- Holds and charges the tablet that runs a laboratory machine, and shows a status light below it.
- Datum: on the centre line of the hood's front, which leans back 14.5°; x right, y up the slope, z outward.
- Hood: 3 mm thick, flat over x ±106, y -9 to 189. Screw holes of 4 mm, reached from inside, at (±78, 22) and (±78, 52); lead holes of 12 mm at (0, 23) and (0, 52).
- Tablet: upright, 166 x 260 x 8 mm, 0.48 kg. Its screen starts 6 mm from the sides and 9 mm from the lower edge, which has a USB-C socket in the middle.
- Charging plug: body 12 x 16 x 6 mm, glued in, with a 3.5 mm lead from its back, 10 mm below its upper end; about 15 N to pull the tablet off it.
- Light: a bar 105 x 4 x 4 mm with round ends, glued in at y 29. Behind it, at z 5, a board of 136 x 20 x 1.6 mm with holes at x ±62.
- Yearly number 200; wiped with 70% ethanol.

The tablet is pulled off its plug by hand, so nothing clamps it: it stands on a sill between two side channels.

- **Pocket:** 166.8 mm wide and 8.8 mm deep, 0.8 mm more than the tablet each way. It guides the lower 97 mm.
- **Lips:** they cover 5.5 mm at the sides and 9 mm at the bottom, which is only the frame round the screen.
- **Sill at y 62:** the space below takes plug and light board. The plug's seat lines it up with the socket, and its lead leaves through the back. The plug slides down into its seat with the lead on its back, so a round 8 mm hole for the lead won't do: it ends 6 mm below the sill, and the solid between blocks the lead. Instead, an 8 mm wide slot runs through the back from y 48 to 80. The plug goes in from the front, just above the lower lip's edge at y 71, with its lead through the slot at y 77, and slides down 25 mm. Once it is glued, the slot is filled with sealant, flush with the back and the pocket, so that no ethanol runs through it into the hood.
- **Light:** a 105.2 x 4.2 mm slot goes through the 4 mm front wall, with two bosses behind it for the board.
- **Fixing:** four thread-forming screws from inside the hood. The plug pulls with 15 N as the tablet comes off, or about 4 N a screw.
- **Making:** cast polyurethane, painted. It forms channels, seat and bosses in one 176 x 159 x 17 mm piece without an injection mould.

The part in build123d (millimetres):

```python
"""Cradle. Drawn on the hood's face: y up the slope, z out of it."""

import itertools
import math
from build123d import *

UP, DOWN, FRONT, BACK, RIGHT, LEFT = (0, 0, 1), (0, 0, -1), (0, -1, 0), (0, 1, 0), (1, 0, 0), (-1, 0, 0)
HANGING = (Align.CENTER, Align.CENTER, Align.MAX)


class Guide:
    def __init__(self, *sizes):
        (self.width, self.height, self.length, self.pitch, self.holes, self.screw, self.car_w, self.car_l,
         self.top, self.gap, self.across, self.along, self.thread) = sizes


class Motor:
    def __init__(self, *sizes):
        self.size, self.length, self.pilot, self.pilot_h, self.holes, self.shaft, self.reach = sizes


class Nut:
    def __init__(self, *sizes):
        self.bore, self.body, self.length, self.flange, self.thick, self.holes, self.screw = sizes


class Screws:
    def __init__(self, kind, d, length, places):
        self.kind, self.d, self.length, self.places = kind, d, length, places


def pair(half, about=0):
    return [about - half, about + half]


def row(pitch, count, about=0):
    return [about + pitch * (k - (count - 1) / 2) for k in range(count)]


def about_each(half, middles):
    return [v for middle in middles for v in pair(half, middle)]


def grid(*axes):
    return list(itertools.product(*axes))


def facing(at, way):
    """A place whose z axis points that way."""
    return Plane(at, x_dir=BACK if way[0] else RIGHT, z_dir=way).location


FOOT_H = 4
PLINTH_T = 15
FLOOR = FOOT_H + PLINTH_T
BODY_W, BODY_BACK = 252, 160
FACE_Y = 76
COLUMN_T = 8
COLUMN_BACK = FACE_Y + COLUMN_T
SHEET = 1.5
PLATE = 12
COVER_PLAY = 0.3
RIB_D, BRIDGE_D, RIB_X = 66, 72, BODY_W / 2 - SHEET - COVER_PLAY - PLATE / 2
RIB_Y = COLUMN_BACK + RIB_D / 2
SPAN = 2 * RIB_X - PLATE
DOWEL_D = 5
LIFT_GUIDE = Guide(15, 10, 222, 40, 6, 3, 32, 42, 16, 4, 25, 20, 4)
CROSS_GUIDE = Guide(12, 8, 95, 25, 4, 3, 27, 45, 13, 3, 20, 20, 3.5)
DECK_GUIDE = Guide(24, 8.5, 694, 40, 17, 4, 40, 46, 14, 3.4, 28, 15, 3.6)
RAIL_SINK = 4.5
LIFT_MOTOR, PUMP_MOTOR = Motor(56.4, 110, 38.1, 1.6, 47.14, 10, 315), Motor(56.4, 90, 38.1, 1.6, 47.14, 10, 65)
DECK_MOTOR, CROSS_MOTOR = Motor(42.3, 40, 22, 2, 31, 5, 24), Motor(42.3, 34, 22, 2, 31, 8, 40)
MOTOR_EAR = 5
NUT_10, NUT_8, BALL_NUT = Nut(10, 14, 20, 30, 5, 15.6, 4), Nut(8, 10.2, 15, 22, 3.5, 11.3, 3), Nut(10, 18, 28, 36, 5, 19.8, 4)
DECK_AT = Vector(0, 0, 84)
DECK_TRAVEL = 280
DECK_CARS = pair(44)
CHANNEL_DEPTH = 9
BUMPER_D, BUMPER_H, BUMPER_Y = 8, 6, 16
BUMPER_X = DECK_CARS[1] + DECK_TRAVEL + (DECK_GUIDE.car_l + BUMPER_D) / 2
DECK_RAIL_Z = DECK_AT.Z + CHANNEL_DEPTH
MODULE = 1
TEETH = 18
PINION_Y = 25
RACK_W = 12
RACK_H = 8
RACK_AT = Vector(0, PINION_Y + MODULE * TEETH / 2, DECK_RAIL_Z - RACK_H)
CHANNEL_BACK = RACK_AT.Y - MODULE + RACK_W
CAR_SEAT_DEPTH = 1
SADDLE_TOP = DECK_RAIL_Z - DECK_GUIDE.top + CAR_SEAT_DEPTH
SADDLE_AT = Vector(0, -6, SADDLE_TOP - PLATE)
RISER_X = 80
RISER_L = 96
RISER_TOP = SADDLE_AT.Z - CROSS_GUIDE.top
CROSS_T = 8
CROSS_AT = Vector(0, -(RISER_L + CROSS_T) / 2, FLOOR + 1)
CROSS_MOTOR_AT = Vector(-46, CROSS_AT.Y - CROSS_T / 2, 42)
LUG_AT = Vector(CROSS_MOTOR_AT.X, -28, 29)
CROSS_NUT_AT = Vector(LUG_AT.X, LUG_AT.Y - PLATE / 2, CROSS_MOTOR_AT.Z)
DRIP_T = 2
DRIP_FALL = 1
LIFT_DOWN = 62
LIFT_UP = 40
LIFT_RAIL_X, LIFT_RAIL_Z, LIFT_H = 40, 354, 122
LIFT_AT = Vector(0, COLUMN_BACK + LIFT_GUIDE.top + PLATE / 2, 304)
LIFT_CARS = pair(38.5, LIFT_AT.Z + LIFT_H / 2)
BRIDGE_AT = Vector(0, COLUMN_BACK + BRIDGE_D / 2, LIFT_AT.Z - LIFT_DOWN - PLATE)
TIE_D = 34
DUCTS = {"hood": -88, "low volts": -56, "mains": 56}
TIE_AT = Vector(0, COLUMN_BACK + TIE_D / 2, LIFT_AT.Z + LIFT_H + LIFT_UP)
NUT_BLOCK_D = 32
NUT_BLOCK_H = 30
NUT_BLOCK_AT = Vector(0, LIFT_AT.Y + (PLATE + NUT_BLOCK_D) / 2, LIFT_CARS[0] - NUT_BLOCK_H / 2)
CELL_H = 20
CELL_AT = NUT_BLOCK_AT + (0, 0, NUT_BLOCK_H)
LIFT_NUT_AT = CELL_AT + (0, 0, CELL_H)
LIFT_MOTOR_AT = Vector(0, NUT_BLOCK_AT.Y, BRIDGE_AT.Z)
HEAD_W = 124
HEAD_D = 90
BLOCK_H = 35
CHEEK_T = 6
HEAD_SHEET = 4
BLOCK_AT = Vector(0, 0, 220)
DRAW, BLOW_OUT, EJECT = 18, 2, 6
SEAL_AT = BLOCK_AT + (0, 0, BLOCK_H)
DRIVE_T = 8
YOKE_T = 18
DRIVE_AT = SEAL_AT + (0, 0, PLATE + BLOW_OUT + EJECT)
YOKE_AT = DRIVE_AT + (0, 0, DRIVE_T)
POST_H = 14
POST_AT = YOKE_AT + (0, 0, YOKE_T)
PUMP_NUT_AT = POST_AT + (0, 0, POST_H)
TOP_AT = PUMP_NUT_AT + (0, 0, BALL_NUT.length + DRAW)
PUMP_MOTOR_AT = TOP_AT + (0, 0, PLATE)
RODS = pair(45)
BUSH_FLANGE = (25, 40, 6)
BUSH_HOLES = 29
WALL = 3
EDGE_R = 2.5
LEAN = 14.5
HOOD_FACE = Plane((0, -111, 322), x_dir=RIGHT, z_dir=(0, -math.cos(math.radians(LEAN)), math.sin(math.radians(LEAN))))
SILL_X = 102
TRIM_Z = 246
CRADLE_W, CRADLE_L, CRADLE_T, CRADLE_BACK, CRADLE_SILL, CRADLE_BEVEL = 176, 159, 17, 5, 62, 16
WINDOW_W, WINDOW_SILL = 155, 71
TABLET_W = 166
TABLET_T = 8
TABLET_PLAY = 0.8
DOCK = (12, 16, 6)
DOCK_AT = Vector(0, CRADLE_SILL, CRADLE_BACK + TABLET_T / 2)
DOCK_LEAD = (0, CRADLE_SILL - 10)
LEAD_SLOT_W, LEAD_SLOT_Y = 8, (DOCK_LEAD[1] - 4, WINDOW_SILL + 9)  # the plug comes in above the lower lip and slides down; then sealed
LIGHT_L, LIGHT_W, LIGHT_T, LIGHT_Y = 105, 4, 4, 29
BOARD_T, STANDOFF_H = 1.6, 8
CONTROLLER_HOLES = grid(row(75, 3), pair(35))
CONTROLLER = Plane((-70, COLUMN_BACK + STANDOFF_H, 142), x_dir=UP, z_dir=BACK)
LIGHT_BOARD_L = 136
LIGHT_BOARD_HOLES = grid(pair(62), [0])
LIGHT_BOARD = HOOD_FACE.shift_origin(HOOD_FACE.from_local_coords((0, LIGHT_Y, 0))).offset(5)
SUPPLY_EAR = (10, 3)
SUPPLY_AT = Plane((SPAN / 2, RIB_Y, 365), x_dir=DOWN, z_dir=LEFT)
INLET_AT = Vector(70, BODY_BACK, 100)
INLET_FLANGE = (50, 58, 3)
EARTH_Y, EARTH_ZS, TAG_T = 120, row(16, 4, 170), 0.8
COLUMN_EARTH_AT = Vector(100, COLUMN_BACK, 60)
CLIP_FOOT = 1.5
CLIP_REACH = 9
CAP, BUTTON, SUNK, TAPPING, DOWEL = "ISO4762", "ISO7380", "ISO10642", "TAPPING", "ISO2338"


def screws(kind, d, length, way, xs, ys, zs):
    """A pattern of screws whose heads look that way; with no way, outward to each side."""
    return Screws(kind, d, length, [facing(p, way or (RIGHT if p[0] > 0 else LEFT)) for p in grid(xs, ys, zs)])


def on_plane(kind, d, length, plane, spots):
    return Screws(kind, d, length, [plane.location * Pos(spot) for spot in spots])


def rail_holes(guide, about=0):
    return row(guide.pitch, guide.holes, about)


RIB_SIDES, CHEEK_SIDES = pair(RIB_X + PLATE / 2), pair(HEAD_W / 2 + CHEEK_T)
SCREWS = {
    "Rib screw": screws(CAP, 6, 20, DOWN, pair(RIB_X), pair(21, RIB_Y + 2), [FOOT_H + 7]),
    "Column screw": screws(SUNK, 5, 20, FRONT, pair(RIB_X), [FACE_Y], [48, 68, 290, 370, 450]),
    "Bridge screw": screws(SUNK, 5, 25, None, RIB_SIDES, row(24, 3, RIB_Y), [BRIDGE_AT.Z + PLATE / 2]),
    "Tie screw": screws(SUNK, 5, 25, None, RIB_SIDES, pair(10, TIE_AT.Y), [TIE_AT.Z + PLATE / 2]),
    "Lift rail screw": screws(CAP, 3, 12, BACK, pair(LIFT_RAIL_X), [COLUMN_BACK + LIFT_GUIDE.height - RAIL_SINK], rail_holes(LIFT_GUIDE, LIFT_RAIL_Z)),
    "Lift plate screw": screws(CAP, 3, 12, BACK, about_each(LIFT_GUIDE.across / 2, pair(LIFT_RAIL_X)), [LIFT_AT.Y + 2.5], about_each(LIFT_GUIDE.along / 2, LIFT_CARS)),
    "Nut block screw": screws(CAP, 6, 40, BACK, pair(18), [NUT_BLOCK_AT.Y + NUT_BLOCK_D / 2 - 3], pair(7.5, LIFT_CARS[0])),
    "Load cell screw": screws(CAP, 4, 35, DOWN, pair(NUT_10.holes / 2), pair(NUT_10.holes / 2, CELL_AT.Y), [NUT_BLOCK_AT.Z]),
    "Lift nut screw": screws(CAP, 4, 12, UP, pair(NUT_10.holes / 2), pair(NUT_10.holes / 2, LIFT_NUT_AT.Y), [LIFT_NUT_AT.Z + NUT_10.thick]),
    "Lift motor screw": screws(CAP, 4, 14, DOWN, pair(LIFT_MOTOR.holes / 2), pair(LIFT_MOTOR.holes / 2, LIFT_MOTOR_AT.Y), [LIFT_MOTOR_AT.Z - MOTOR_EAR]),
    "Arm screw": screws(CAP, 6, 20, None, CHEEK_SIDES, [LIFT_AT.Y], row(12, 4, sum(LIFT_CARS) / 2)),
    "Cheek screw": screws(SUNK, 5, 16, None, CHEEK_SIDES, pair(38), [SEAL_AT.Z + PLATE / 2, TOP_AT.Z + PLATE / 2]),
    "Block screw": screws(SUNK, 4, 20, UP, row(36, 3), pair(40), [SEAL_AT.Z + PLATE]),
    "Yoke screw": screws(SUNK, 4, 25, UP, row(36, 3), pair(39), [POST_AT.Z]),
    "Pump nut screw": screws(CAP, 4, 25, UP, pair(BALL_NUT.holes / 2), pair(BALL_NUT.holes / 2), [PUMP_NUT_AT.Z + BALL_NUT.thick]),
    "Pump motor screw": screws(CAP, 4, 14, UP, pair(PUMP_MOTOR.holes / 2), pair(PUMP_MOTOR.holes / 2), [PUMP_MOTOR_AT.Z + MOTOR_EAR]),
    "Bush screw": screws(CAP, 4, 14, UP, RODS, pair(BUSH_HOLES / 2), [PUMP_MOTOR_AT.Z + BUSH_FLANGE[2]]),
    "Head front screw": screws(BUTTON, 3, 10, FRONT, pair(18), [-HEAD_D / 2 - HEAD_SHEET], [SEAL_AT.Z + PLATE / 2, TOP_AT.Z + PLATE / 2]),
    "Head back screw": screws(BUTTON, 3, 10, BACK, pair(18), [HEAD_D / 2 + HEAD_SHEET], [SEAL_AT.Z + PLATE / 2, TOP_AT.Z + PLATE / 2]),
    "Riser screw": screws(CAP, 5, 20, DOWN, pair(RISER_X), pair(24), [FOOT_H + 6]),
    "Cross plate screw": screws(CAP, 5, 16, FRONT, pair(RISER_X), [CROSS_MOTOR_AT.Y], pair(9, 37)),
    "Cross rail screw": screws(CAP, 3, 8, UP, pair(RISER_X), rail_holes(CROSS_GUIDE), [RISER_TOP + CROSS_GUIDE.height - RAIL_SINK]),
    "Cross motor screw": screws(CAP, 3, 12, BACK, pair(CROSS_MOTOR.holes / 2, CROSS_MOTOR_AT.X), [-RISER_L / 2], pair(CROSS_MOTOR.holes / 2, CROSS_MOTOR_AT.Z)),
    "Cross nut screw": screws(CAP, 3, 10, FRONT, pair(NUT_8.holes / 2, CROSS_NUT_AT.X), [CROSS_NUT_AT.Y - NUT_8.thick], pair(NUT_8.holes / 2, CROSS_NUT_AT.Z)),
    "Lug screw": screws(CAP, 4, 16, UP, pair(9, LUG_AT.X), [LUG_AT.Y], [SADDLE_TOP - 4.5]),
    "Saddle screw": screws(CAP, 3, 10, UP, about_each(CROSS_GUIDE.across / 2, pair(RISER_X)), pair(CROSS_GUIDE.along / 2), [SADDLE_TOP - 5]),
    "Deck motor screw": screws(CAP, 3, 12, UP, pair(DECK_MOTOR.holes / 2), pair(DECK_MOTOR.holes / 2, PINION_Y), [SADDLE_TOP - 3.5]),
    "Deck carriage screw": screws(CAP, 3, 10, DOWN, about_each(DECK_GUIDE.along / 2, DECK_CARS), pair(DECK_GUIDE.across / 2), [SADDLE_AT.Z + 4]),
    "Deck rail screw": screws(CAP, 4, 8, DOWN, rail_holes(DECK_GUIDE), [0], [DECK_RAIL_Z - DECK_GUIDE.height + RAIL_SINK]),
    "Rack screw": screws(CAP, 3, 8, DOWN, row(138, 5), [CHANNEL_BACK - 5], [RACK_AT.Z + 4]),
    "Bumper screw": screws(BUTTON, 3, 12, DOWN, pair(BUMPER_X), [BUMPER_Y], [DECK_RAIL_Z - BUMPER_H]),
    "Drip plate screw": screws(SUNK, 3, 10, UP, pair(86), pair(40), [SADDLE_TOP + DRIP_T + DRIP_FALL]),
    "Base cover screw": screws(CAP, 4, 16, DOWN, pair(112), [-78, 56], [FOOT_H + 6]),
    "Hood screw": screws(CAP, 4, 16, BACK, pair(SILL_X), [COLUMN_BACK], [270, 517]),
    "Trim screw": screws(TAPPING, 3.5, 19, DOWN, pair(SILL_X), [-44, 54], [TRIM_Z + 7]),
    "Rear cover screw": screws(BUTTON, 3, 8, None, pair(BODY_W / 2), [90], [29, 273]),
    "Cap screw": screws(BUTTON, 3, 8, None, pair(BODY_W / 2), [90], [517]),
    "Cradle screw": on_plane(TAPPING, 3.5, 13, Plane(HOOD_FACE.offset(-WALL).origin, RIGHT, -HOOD_FACE.z_dir), grid(pair(78), [-22, -52])),
    "Light board screw": on_plane(TAPPING, 2.9, 9.5, Plane(LIGHT_BOARD.origin, RIGHT, -LIGHT_BOARD.z_dir), LIGHT_BOARD_HOLES),
    "Controller screw": on_plane(CAP, 3, 6, CONTROLLER.offset(BOARD_T), CONTROLLER_HOLES),
    "Supply screw": on_plane(CAP, 3, 10, SUPPLY_AT.offset(SUPPLY_EAR[1]), grid(pair(92), pair(20))),
    "Inlet screw": screws(SUNK, 3, 10, BACK, pair(20, INLET_AT.X), [BODY_BACK + INLET_FLANGE[2]], [INLET_AT.Z]),
    "Earth screw": screws(CAP, 4, 10, LEFT, [SPAN / 2 - TAG_T], [EARTH_Y], EARTH_ZS),
    "Column earth screw": screws(CAP, 4, 8, BACK, [COLUMN_EARTH_AT.X], [COLUMN_BACK + TAG_T], [COLUMN_EARTH_AT.Z]),
    "Head clip screw": screws(BUTTON, 3, 6, LEFT, [CHEEK_SIDES[0] - CLIP_FOOT], [24], [385]),
    "Column clip screw": screws(BUTTON, 3, 6, FRONT, [CLIP_REACH + DUCTS["hood"]], [FACE_Y - CLIP_FOOT], [430]),
    "Rib dowel": screws(DOWEL, DOWEL_D, 20, DOWN, pair(RIB_X), [RIB_Y + 2], [FLOOR + 8]),
    "Riser dowel": screws(DOWEL, DOWEL_D, 20, DOWN, pair(RISER_X), [0], [FLOOR + 8]),
    "Rail dowel": screws(DOWEL, DOWEL_D, 10, BACK, [(LIFT_GUIDE.width + DOWEL_D) / 2 - LIFT_RAIL_X], [FACE_Y], pair(80, LIFT_RAIL_Z)),
    "Carriage dowel": screws(DOWEL, DOWEL_D, 14, FRONT, [(LIFT_GUIDE.car_w + DOWEL_D) / 2 - LIFT_RAIL_X], [LIFT_AT.Y + 4], LIFT_CARS),
    "Arm dowel": screws(DOWEL, DOWEL_D, 20, None, pair(HEAD_W / 2 - 9), [LIFT_AT.Y], LIFT_CARS),
}


def seats(at, name):
    """The places of a pattern of screws, seen from a piece that stands at `at`."""
    origin = at.location if isinstance(at, Plane) else Pos(at)
    return Locations(*(origin.inverse() * place for place in SCREWS[name].places))


def sink(d, depth):
    Cylinder(d / 2, depth, align=HANGING, mode=Mode.SUBTRACT)


def pilot(at, name):
    """Pilot holes for thread-forming screws."""
    with seats(at, name):
        sink(round(0.85 * SCREWS[name].d, 1), SCREWS[name].length + 0.6)


lower = (Align.CENTER, Align.MIN, Align.MIN)
with BuildPart() as cradle:
    with BuildSketch(Plane.YZ):
        Polygon((0, 0), (CRADLE_L, 0), (CRADLE_L, CRADLE_T), (CRADLE_BEVEL, CRADLE_T), align=None)
    extrude(amount=CRADLE_W / 2, both=True)
    fillet([edge for edge in cradle.edges() if edge.center().Z > 0 and edge.center().Y < CRADLE_L], EDGE_R)
    with Locations((0, CRADLE_SILL, CRADLE_BACK)):
        Box(TABLET_W + TABLET_PLAY, CRADLE_L, TABLET_T + TABLET_PLAY, align=lower, mode=Mode.SUBTRACT)
    with Locations((0, WINDOW_SILL, CRADLE_BACK)):
        Box(WINDOW_W, CRADLE_L, CRADLE_T, align=lower, mode=Mode.SUBTRACT)
    with Locations((0, CRADLE_BEVEL + 1, 0)):  # room for the light board
        Box(LIGHT_BOARD_L + 6, CRADLE_SILL - CRADLE_BEVEL - 1 - WALL, CRADLE_T - LIGHT_T, align=lower, mode=Mode.SUBTRACT)
    with Locations((0, LIGHT_Y, CRADLE_T - 1)), Locations(*LIGHT_BOARD_HOLES):
        Cylinder(4, CRADLE_T - 1 - 5 - BOARD_T, align=HANGING)
    with Locations((0, CRADLE_SILL - DOCK[1] - WALL, 0)):  # seat of the plug
        Box(DOCK[0] + 2 * WALL, DOCK[1], CRADLE_T - LIGHT_T, align=lower)
    with Locations(DOCK_AT):
        Box(DOCK[0] + 0.2, DOCK[1], DOCK[2] + 0.2, align=(Align.CENTER, Align.MAX, Align.CENTER), mode=Mode.SUBTRACT)
    with BuildSketch():  # way for the plug's lead
        with Locations((0, sum(LEAD_SLOT_Y) / 2)):
            SlotOverall(LEAD_SLOT_Y[1] - LEAD_SLOT_Y[0], LEAD_SLOT_W, rotation=90)
    extrude(amount=DOCK_AT.Z, mode=Mode.SUBTRACT)
    with BuildSketch(Plane.XY.offset(CRADLE_T)):
        with Locations((0, LIGHT_Y)):
            SlotOverall(LIGHT_L + 0.2, LIGHT_W + 0.2)
    extrude(amount=-LIGHT_T, mode=Mode.SUBTRACT)
    pilot(HOOD_FACE, "Cradle screw")
    pilot(HOOD_FACE, "Light board screw")

result = cradle.part
```
